We need the panel that carries a drawout breaker's three 600 A, 60 Hz poles on its carriage. y is from the middle pole, z from the foot.

- Poles bolt on in front at y 0 and ±88.9: M8, z 39 and 360. Their collars, 63 x 78 round live studs, pass through at z 88.2 and 306.
- Carriage in front: M8 at y ±142, z 80, 106, 212, 236; the upper four share the fuse tray. Its roller bars pass the sides, 318 apart.
- Lifting angles, up to z 500: M8 at y ±136, z 442 and 482, 450 N each.
- Earth bracket: M8 at y -136, z 21.
- Barrier tabs, 3 x 20: y ±44.45, z 48 and 226.
- Trip link, 3 x 15: y -136, z 185.
- M16 gland: y 140, z 160; M4 clip: y 56, z 147.
- Spare holes, 5 mm: y ±142, z 258 and 291.

Racking: 1,200 N. Indoors; 400 a year.

The panel must hold three live poles in line without heating up round them. It is 4 mm mild steel, laser cut, bent and zinc plated, which needs no tooling of its own at 400 a year. The gland hole, the eight carriage holes and the four spare holes end only 6.2, 7.7 and 9.7 mm from the inside of the bent edges, where this sheet calls for about 12, and bending would pull them oval. The laser therefore only pilots them, and they are drilled to size after bending.

Each collar gets a window 66 x 81, so it has 1.5 mm all round. A steel ring closed round one phase would be heated by that phase's alternating flux. A 10 mm slot therefore joins the three windows of each row. The steel then closes only round all three phases together, whose currents balance.

Those slots leave just a strip 36 mm wide at each side to carry load past a row of windows. Both side edges are bent back to a depth of 25 to stiffen these strips. The outside width is 316.4, which clears each roller bar by 0.8.

The height of 500 backs the lifting angles fully. The barrier tabs get slots 4 x 20.4, and the moving trip link a window 7 x 24.

The model, in CadQuery:

```python
"""Panel."""

import cadquery as cq

SIDES = (-1, 1)
PITCH = 88.9
POLES = (-PITCH, 0, PITCH)
PLATE = 4
HALF_W, PANEL_H, PANEL_FLANGE, PANEL_PLAY = 159, 500, 25, 0.8  # the roller bars pass its flanges with this play
FRAME_BOLT_Y, FRAME_BOLT_LOW, FRAME_BOLT_HIGH = 142, (80, 106), (212, 236)
LIFT_Z = 462
LIFT_BOLT_Y = 136
LIFT_BOLT_Z = (-20, 20)
EARTH_Y = -136
EARTH_BOLT_Z = 21
CONTROL_HOLE = (140, 160)
GLAND_D = 16
PANEL_CLIP_Y = 56
SPARE_HOLE_Z, SLOT_W, SLOT_OFFSET = (258, 291), 10, 7
UPPER_Z = 286
LOWER_Z = UPPER_Z - 177.8
COLLAR_OFFSET = 20
COLLAR_W = 63
COLLAR_H = 78
COLLAR_Z = (UPPER_Z + COLLAR_OFFSET, LOWER_Z - COLLAR_OFFSET)
POLE_BOLT_Z = (360, 39)
BARRIER_Y = (-PITCH / 2, PITCH / 2)
BARRIER_TAB_Z = (48, 226)
BARRIER_TAB_H = 20
FUSE_LINK_Y, LINK_WAY, LINK_WAY_Z = -136, (7, 24), 185
P_CLIP_SCREW = 13


def windows(width, height, centres, radius=0):
    """Cutters through the plate, centred on points in (y, z)."""
    cutters = cq.Workplane("YZ").pushPoints(centres).rect(width, height).extrude(PLATE)
    return cutters.edges("|X").fillet(radius) if radius else cutters


def holes(diameter, centres):
    return cq.Workplane("YZ").pushPoints(centres).circle(diameter / 2).extrude(PLATE)


# Bent sheet: the inner radius is one thickness
edge = HALF_W - PANEL_PLAY
inside = (
    cq.Workplane("XY", origin=(PLATE, 0, 0))
    .box(PANEL_FLANGE, 2 * (edge - PLATE), PANEL_H, centered=(False, True, False))
    .edges("|Z and <X")
    .fillet(PLATE)
)
panel = (
    cq.Workplane("XY")
    .box(PANEL_FLANGE, 2 * edge, PANEL_H, centered=(False, True, False))
    .edges("|Z and <X")
    .fillet(2 * PLATE)
    .cut(inside)
)

panel = panel.cut(windows(COLLAR_W + 3, COLLAR_H + 3, [(y, z) for y in POLES for z in COLLAR_Z], 13))
# Slots join the windows, so that no ring of steel closes round one phase
panel = panel.cut(windows(2 * PITCH, SLOT_W, [(0, COLLAR_Z[0] + SLOT_OFFSET), (0, COLLAR_Z[1] - SLOT_OFFSET)]))

panel = (
    panel
    .cut(holes(9, [(y, z) for y in POLES for z in POLE_BOLT_Z] + [(EARTH_Y, EARTH_BOLT_Z)]))
    .cut(holes(9, [(s * FRAME_BOLT_Y, z) for s in SIDES for z in FRAME_BOLT_LOW + FRAME_BOLT_HIGH]))
    .cut(holes(9, [(s * LIFT_BOLT_Y, LIFT_Z + z) for s in SIDES for z in LIFT_BOLT_Z]))
    .cut(holes(5, [(s * FRAME_BOLT_Y, z) for s in SIDES for z in SPARE_HOLE_Z]))
    .cut(holes(GLAND_D, [CONTROL_HOLE]))
    .cut(holes(4, [(PANEL_CLIP_Y, CONTROL_HOLE[1] - P_CLIP_SCREW)]))
    .cut(windows(*LINK_WAY, [(FUSE_LINK_Y, LINK_WAY_Z)], 2))  # way of the trip link
    .cut(windows(PLATE, BARRIER_TAB_H + 0.4, [(y, z) for y in BARRIER_Y for z in BARRIER_TAB_Z]))
)

result = panel
```
